- Bearing between a hydraulic cylinder's clevis and the cross pin that it tilts, in a forging manipulator.
- Housing: a 38.1 mm thick steel eye with a 60 mm H7 bore. Grease comes in through one radial hole at half its thickness.
- Pin: 49.92 mm, hardened and ground; it ends 3 mm short of the datum, with a 2 mm bevel. About 0.1 mm of play is wanted.
- Datum: the eye's outer face, which a welded plate closes off. On the inner face, the next part stands only 2.9 mm away.
- Load: up to 78 kN, the cylinder's full push; slow swinging through some 40°, and a little sliding along the pin.
- Scale, dust, hammer shock.
- 40 a year.

The pin bears on about 33 mm of the eye's thickness, so the full push gives 78,000 / (50 × 33) = 47 MPa. At a slow swing with regular grease, phosphor bronze carries that, and it beds in under shock where a harder lining might crack.

Housing and pin leave a 5 mm wall. The outside is 60.08 mm, a press fit of 0.08, which closes the bore by about as much. I therefore turn the bore to 50.08, so that it ends near 50.00 and runs with 0.08 mm of play.

A flange has no room, with a plate on one side and 2.9 mm on the other. So the bush is plain, as long as the eye is thick. A 1.5 mm taper leads it into the bore, and a 4 mm hole at half length is turned toward the grease feed when it is pressed in.

The model, in FreeCAD:

```python
"""Link bush. z = 0 is its end at the eye's inner face, from which it is pressed in; the datum, the eye's outer face, lies at z = 38.1."""

import FreeCAD as App
import Part
from FreeCAD import Vector

T38 = 38.1
PRESS = 0.08  # a pressed shaft is this much over its bore
PIN_D = 50
BUSH_WALL = 5
SEAT = PIN_D + 2 * BUSH_WALL


def section(*points):
    """Half the section of a turned piece, from (diameter, z)."""
    corners = [Vector(d / 2, 0, z) for d, z in points]
    return Part.Face(Part.makePolygon(corners + corners[:1]))


def bush(shaft, seat, length):
    """A bronze bush that is pressed in along +z; it has a grease hole toward +x."""
    bore, outside = shaft + PRESS, seat + PRESS
    profile = section(
        (bore, 0.8),
        (bore + 1.6, 0),
        (outside - 1, 0),
        (outside, 0.5),
        (outside, length - 1.5),
        (outside - 1.6, length),
        (bore + 1.6, length),
        (bore, length - 0.8),
    )
    sleeve = profile.revolve(Vector(0, 0, 0), Vector(0, 0, 1), 360)
    hole = Part.makeCylinder(4 / 2, seat, Vector(0, 0, length / 2), Vector(1, 0, 0))
    return sleeve.cut(hole).removeSplitter()


result = bush(PIN_D, SEAT, T38)
Part.show(result)
```
